- Rotating output of a small finger-joint reducer, and outer ring of its only bearing. 1,500 a year.
- Heights count from the link's flat face, z = 0.
- Bearing: 46 crossed rollers, 1 x 0.95 mm, on a 15 mm circle at z = 2.1. The fixed inner ring is 14.8 mm across.
- Underneath: a gear rim up to z = 0.8, its 16.595 mm spigot up to z = 1.2. Three M1.2 screws (15, 135, 255°) reach z = 2.55 and a 0.8 mm dowel (75°) z = 2.45, all on a 19 mm circle.
- Link: M1.6 screws on a 19.4 mm circle. Either six come up from it (0, 60°...), or six with 2.4 mm heads go down into it (30, 90°...).
- A lip seal, 15.6 x 0.6 mm, keeps dust out from above.
- Room: 25 mm diameter, up to z = 5.5.
- Loads: 0.25 N m torque, 0.25 N m tipping.

The rollers run directly on this part, so it is bearing steel 100Cr6: turned from bar, slotted, drilled and tapped soft, hardened through, then ground on track, pilots and faces.

The track is a 90° V, relieved at its root so that each flank is a clean ground cone. The 15.2 mm bore clears the inner ring by 0.2 mm all round, and a 15.6 mm step at the top takes the seal.

The body runs from z = 0.8 to 4.3. At 22 mm across it keeps 0.45 mm of steel outside the 1.7 mm link holes. Six holes are tapped M1.6 for screws from the link. The other six open into slots 2.8 wide and 1.2 deep, which take the 2.4 mm heads and still leave 0.8 mm of steel over the track.

A 16.6 mm bore, 0.45 deep, centres the gear rim. The M1.2 threads go 2.3 mm up, past the screws' ends.

The model, in CadQuery:

```python
"""Housing. The output, and the crossed roller bearing's outer ring."""

import math
import cadquery as cq

OUTER_D = 22
RIM_H = 0.8
HOUSING_H = 3.5
HOUSING_TOP = RIM_H + HOUSING_H
EDGE = 0.1  # edge breaks and lead-ins
RIM_PILOT_D = 16.6
RIM_PILOT_H = 0.4
PILOT_ROOM = 0.05  # over the rim's spigot
DRILL_POINT = 118
BOLTS = 6
BOLT_D = 1.6
BOLT_CLEAR_D = 1.7
HOUSING_PCD = 19.4
HOUSING_SINK_D = 1.7
SLOT_W = 2.8
SLOT_DEPTH = 1.2
SLOT_BLEND = 0.1
SLOT_ANGLE = 180 / BOLTS
SLOT_SINK_D = 1.9  # sunk with a drill's point, since a 90 degree cutter is wider than the slot
SCREWS = 3
SCREW_D = 1.2
SCREW_PITCH = 0.25
TAP_ROOM = 0.5  # drilled beyond the thread
RIM_TAP_DEPTH = 2.3
RIM_PCD = 19
RIM_SCREW_ANGLE = 15
DOWEL_SEAT_D = 0.82  # reamed before the quench; the dowel is set in retaining compound, whose gap allows for the change in size
RIM_DOWEL_ANGLE = 75
RIM_DOWEL_DEPTH = 2.3  # in the housing
TRACK_D = 15
TRACK_Z = 2.1  # leaves 0.8 of steel between the track and the bolts' slots
TRACK_GAP = 0.2  # on diameter, from the track circle to each ring
TRACK_RELIEF = 0.4
ROLLER_D = 1
TRACK_V = ROLLER_D / math.sqrt(2)
HOUSING_BORE = TRACK_D + TRACK_GAP
SEAL_D = 15.6
SEAL_H = 0.6


def polar(r, angle):
    return r * math.cos(math.radians(angle)), r * math.sin(math.radians(angle))


def track():
    """The rollers' room: a 90 degree V inside and outside; the housing's is relieved at its root."""
    r, half = TRACK_D / 2, TRACK_RELIEF / 2
    return (
        cq.Workplane("XZ")
        .polyline([
            (r - TRACK_V, TRACK_Z),
            (r, TRACK_Z - TRACK_V),
            (r + TRACK_V - half, TRACK_Z - half),
            (r + TRACK_V, TRACK_Z - half),
            (r + TRACK_V, TRACK_Z + half),
            (r + TRACK_V - half, TRACK_Z + half),
            (r, TRACK_Z + TRACK_V),
        ])
        .close()
        .revolve(360, (0, 0, 0), (0, 1, 0))
    )


def drilled(d, depth):
    """A blind hole with its drill's point, from z = 0 up."""
    point = d / 2 / math.tan(math.radians(DRILL_POINT / 2))
    return (
        cq.Workplane("XZ")
        .polyline([(0, 0), (d / 2, 0), (d / 2, depth), (0, depth + point)])
        .close()
        .revolve(360, (0, 0, 0), (0, 1, 0))
    )


def screw_hole(depth):
    """A blind M1.2 hole, tapped from z = 0 up to that depth."""
    core = drilled(SCREW_D - SCREW_PITCH, depth + TAP_ROOM)
    return cq.Workplane().circle(SCREW_D / 2).extrude(depth).union(core)


def bolt_slot():
    """An open slot for a bolt's head, from z = 0 down: its floor blended, its top edge broken."""
    top_edge = cq.Workplane(origin=(0, 0, -EDGE)).slot2D(2 * SLOT_W, SLOT_W).extrude(2 * EDGE, taper=-45)
    return (
        cq.Workplane()
        .slot2D(2 * SLOT_W, SLOT_W)
        .extrude(-SLOT_DEPTH)
        .faces("<Z")
        .edges()
        .fillet(SLOT_BLEND)
        .union(top_edge)
    )


groove, tapped, dowel_hole = track(), screw_hole(RIM_TAP_DEPTH), drilled(DOWEL_SEAT_D, RIM_DOWEL_DEPTH)
slot = bolt_slot()
top = cq.Workplane(origin=(0, 0, HOUSING_TOP))
slot_floor = cq.Workplane(origin=(0, 0, HOUSING_TOP - SLOT_DEPTH))

slots = top.polarArray((HOUSING_PCD + SLOT_W) / 2, SLOT_ANGLE, 360, BOLTS).eachpoint(
    lambda loc: slot.val().moved(loc), True
)
housing = (
    cq.Workplane(origin=(0, 0, RIM_H))
    .circle(OUTER_D / 2)
    .extrude(HOUSING_H)
    .faces("<Z")
    .workplane()
    .hole(RIM_PILOT_D, RIM_PILOT_H + PILOT_ROOM)  # takes the rim's spigot
    .faces(">Z")
    .workplane()
    .cboreHole(HOUSING_BORE, SEAL_D, SEAL_H)
    .faces("<Z or >Z")
    .edges()
    .chamfer(EDGE)
    .cut(groove)
    .cut(slots)
    .copyWorkplane(slot_floor)
    .polarArray(HOUSING_PCD / 2, SLOT_ANGLE, 360, BOLTS)
    .cskHole(BOLT_CLEAR_D, SLOT_SINK_D, DRILL_POINT)
    .copyWorkplane(top)
    .polarArray(HOUSING_PCD / 2, 0, 360, BOLTS)
    .cskHole(BOLT_D, HOUSING_SINK_D, 90)
)

# The rim's screws and dowel
screws = (
    cq.Workplane(origin=(0, 0, RIM_H))
    .polarArray(RIM_PCD / 2, RIM_SCREW_ANGLE, 360, SCREWS)
    .eachpoint(lambda loc: tapped.val().moved(loc), True)
)
dowel_x, dowel_y = polar(RIM_PCD / 2, RIM_DOWEL_ANGLE)
housing = housing.cut(screws).cut(dowel_hole.translate((dowel_x, dowel_y, RIM_H)))

result = housing
```
